If a linear axis runs past its limit sensor, this stop has to catch the carriage before metal hits metal.

Requirements:
- Absorb 6.1 J at 500 mm/s.
- Sit around a turning 16 mm ball screw, in a round recess 26.2 mm wide and 1 mm deep. The hole in the recess's floor is 18 mm.
- Hard parts meet when the moving face is 2.8 mm from the housing's face.
- Take no more than 10 mm of travel at each end.
- Resist the grease on the screw.
- 1,200 a year.

Grease rules out natural rubber, so I use NBR. At 90 Shore A a small ring can take the energy: I estimate 3.6 mm of squeeze, a mean force of 6.1 / 0.0036 = 1.7 kN.

The ring is 9 mm long. With 1 mm in the recess it stands 8 mm proud, which gives 5.2 mm of squeeze before metal meets and stays inside the 10 mm of travel allowed. Its outside of 26 mm fits the recess with 0.2 mm of play, so it doesn't hold itself there and is glued in. Its bore of 18 mm matches the hole behind, so the whole ring is backed, and leaves 1 mm around the screw.

A plain ring needs no mould; it is cut off a tube. At full squeeze the wall may bulge by more than 1 mm a side and brush the screw for a moment. That and the squeeze have to be tested.

The model, in FreeCAD:

```python
"""Bumper 16."""

import FreeCAD as App
import Part
from FreeCAD import Vector

bumper = (26, 18, 9)


def ring(outside, bore, length):
    return Part.makeCylinder(outside / 2, length).cut(Part.makeCylinder(bore / 2, length))


result = ring(*bumper)
Part.show(result)
```
